A steriliser's lid is closed by a screw with a handwheel. Steam pressure itself must stop anyone from unscrewing it, by lifting this bolt into a disc that turns with the screw. Heights are from the underside of the lid's boss.

- Boss: a 10.2 mm bore from 0 to 20.4 mm. The disc lies there, 5 mm thick, with 12 mm holes at 33 mm from the screw's axis. A fixed plate starts at 26 mm.
- A metal bellows hangs round the bore: 37 mm outside, 19 mm inside, 36 mm long. This part closes its lower end, with steam outside and air inside. The bellows may shorten by 5 mm.
- A fixed support lies at -39 mm.
- Without pressure the disc turns freely; under pressure the bolt enters it by at least 4 mm.
- Upward force at 2.3 bar: 0.23 x 616 mm² = 142 N. Sideways, from two hands with 100 N each on a 237 mm circle: 100 x 237 / 33 = 718 N.
- Steam to 126 °C; monthly descaling.
- 2,000 a year.

One piece has to be piston, stop and bolt. I turn it from stainless 304, so no joint within it can leak steam into the bellows.

The foot is a solid disc, 37 mm across and 3 mm thick. It matches the bellows, which is welded to it, and rests on the support when there is no pressure. The tip then lies 0.4 mm below the disc.

Above the foot runs a 14 mm shank, 2.5 mm clear of the bellows all round. Its shoulder meets the boss after 5 mm, so the bellows is never crushed. The 142 N press there on about 72 mm², or 2 MPa. The tip has by then entered the disc by 4.6 mm and is still 1 mm below the fixed plate.

The bolt itself is 10 mm thick, with 0.2 mm of play in its bore and a small chamfer to find the hole. The 718 N give 9 MPa in shear, and 718 x 2.3 / 98 = 17 MPa in bending where it leaves the boss.

The model, in CadQuery:

```python
"""Steam bolt. The chamber's pressure shortens the bellows and lifts the bolt into the lock disc, so that the wheel can't be turned.

z = 0 is the underside of the foot, which lies 39 mm below the underside of the boss when there is no pressure."""

import cadquery as cq

BOSS_H = 26
DISC_RECESS = (90, 5.6)
BOLT_D = 10
BOLT_SHANK = 14
BOLT_FOOT = 3
BOLT_STROKE = 5
BELLOWS_D = 37
BELLOWS_L = 36
BOLT_TIP = BOLT_FOOT + BELLOWS_L + BOSS_H - DISC_RECESS[1] - 0.4

result = (
    cq.Workplane("XY")
    .circle(BELLOWS_D / 2)
    .extrude(BOLT_FOOT)
    .faces(">Z")
    .workplane()
    .circle(BOLT_SHANK / 2)
    .extrude(BELLOWS_L - BOLT_STROKE)
    .faces(">Z")
    .workplane()
    .circle(BOLT_D / 2)
    .extrude(BOLT_TIP - BOLT_FOOT - BELLOWS_L + BOLT_STROKE)
    .faces(">Z")
    .edges()
    .chamfer(0.5)
)
```
